An excavator's coupler grips two 45 mm cross pins, and this side plate joins their right-hand ends to the sleeve from which a 35 kN grab hangs. From the sleeve's axis, x toward the far end and y toward the coupler, the pins lie at (328, 60) and (757.8, -55.2). The sleeve is 80 mm in diameter and turns between two uprights whose inner faces are 150 mm from the middle. The coupler is 350 mm wide. A cross brace meets the plate's inner face at x = 302, below y = -62, and an end plate meets it between (817, -209) and (842, -88). On the outside, 76 mm rings surround the pins; a 10 mm horn stands on the coupler-side edge between them. The grab may hang while the plate is held level. Thirty a year, outdoors.

The plate must be narrow at the sleeve and wide at the coupler. Its inner face lies 78 mm from the middle where it passes between the uprights, and 188 mm from the middle along the coupler, which leaves 13 mm a side. Two 50° bends make this crank in one 15 mm S355 plate, with no weld across the most strained place. Their inside radius is 45 mm, three times the thickness.

The crank has a price. Held level, half of 35 kN acts 110 mm out of line and twists the neck with 1.9 kNm. I estimate 310 MPa there against a yield of 355, to be proved by a load test.

The rim is 74 mm in radius round the sleeve and about 55 mm round the pins. Holes are 0.4 mm over the sleeve and pins, for welding. The blank is profile-cut flat with its holes, then bent.

The model, in FreeCAD:

```python
"""Right cheek."""

import FreeCAD as App
import Part
from FreeCAD import Vector
from math import acos, atan2, cos, degrees, hypot, radians, sin, tan

WELD_GAP = 0.4  # on the diameter, where a round piece is welded into a cut hole
CHEEK_T = 15
CHEEK_IN = 188
NECK_IN = 78
CRANK_AT = 122
CRANK = 50
CHEEK_BEND = 45
CHEEK_LOW = -85
CHEEK_HIGH = 90
SLEEVE = 80
COUPLER_PIN, COUPLER_CENTRES, COUPLER_LEAN, FRONT_PIN = 45, 445, -15, (328, 60)
END_EDGE = ((817, -209), (842, -88))


def polar(at, r, angle):
    return at[0] + r * cos(radians(angle)), at[1] + r * sin(radians(angle))


REAR_PIN = polar(FRONT_PIN, COUPLER_CENTRES, COUPLER_LEAN)
CRANK_END = CRANK_AT + (CHEEK_IN - NECK_IN) / tan(radians(CRANK))


def belt(*lobes):
    """The closed line drawn anticlockwise round circles (x, y, r) and sharp corners (x, y)."""
    lobes = [(*p, 0)[:3] for p in lobes]
    pairs = list(zip(lobes, lobes[1:] + lobes[:1]))
    outs = [degrees(atan2(b[1] - a[1], b[0] - a[0]) - acos((a[2] - b[2]) / hypot(b[0] - a[0], b[1] - a[1]))) for a, b in pairs]
    edges = []
    for (a, b), before, out in zip(pairs, outs[-1:] + outs, outs):
        leave = Vector(*polar(a, a[2], out))
        if a[2]:
            middle = before + (out - before) % 360 / 2
            edges.append(Part.Arc(Vector(*polar(a, a[2], before)), Vector(*polar(a, a[2], middle)), leave).toShape())
        edges.append(Part.LineSegment(leave, Vector(*polar(b, b[2], out))).toShape())
    return Part.Wire(edges)


def folded(inner, outer, t, radius):
    """Plate with two opposite bends, from the (x, z) corners of its two sides."""
    def bends(shape, *corners):
        points = [Vector(x, 0, z) for x, z in corners]
        return [min(shape.Edges, key=lambda e: e.CenterOfMass.distanceToPoint(p)) for p in points]

    corners = [Vector(x, 250, z) for x, z in inner + outer[::-1]]
    plate = Part.Face(Part.makePolygon(corners + corners[:1])).extrude(Vector(0, -500, 0))
    plate = plate.makeFillet(radius, bends(plate, inner[2], outer[1]))
    return plate.makeFillet(radius + t, bends(plate, inner[1], outer[2]))


def cheek_outline():
    """Seen from the side."""
    jaw = [(CRANK_END + 30, CHEEK_LOW), (449, -99), (456, -78), (698, -140), (748, -209), *END_EDGE, (*REAR_PIN, 55), (601, -23), (497, 20), (*FRONT_PIN, 56), (CRANK_END + 30, CHEEK_HIGH)]
    return belt((CRANK_AT - 45, CHEEK_HIGH), (0, 0, 74), (CRANK_AT - 45, CHEEK_LOW), *jaw)


hand = -1

shift = CHEEK_T / 2 * tan(radians(CRANK / 2))
inner = [(-100, hand * NECK_IN), (CRANK_AT + shift, hand * NECK_IN), (CRANK_END + shift, hand * CHEEK_IN), (900, hand * CHEEK_IN)]
outer = [
    (-100, hand * (NECK_IN + CHEEK_T)),
    (CRANK_AT - shift, hand * (NECK_IN + CHEEK_T)),
    (CRANK_END - shift, hand * (CHEEK_IN + CHEEK_T)),
    (900, hand * (CHEEK_IN + CHEEK_T)),
]

blank = Part.Face(cheek_outline()).extrude(Vector(0, 0, hand * 250))
holes = [
    Part.makeCylinder((d + WELD_GAP) / 2, 250, Vector(*at), Vector(0, 0, hand))
    for at, d in [((0, 0), SLEEVE), (FRONT_PIN, COUPLER_PIN), (REAR_PIN, COUPLER_PIN)]
]

result = folded(inner, outer, CHEEK_T, CHEEK_BEND).common(blank).cut(holes)
Part.show(result)
```
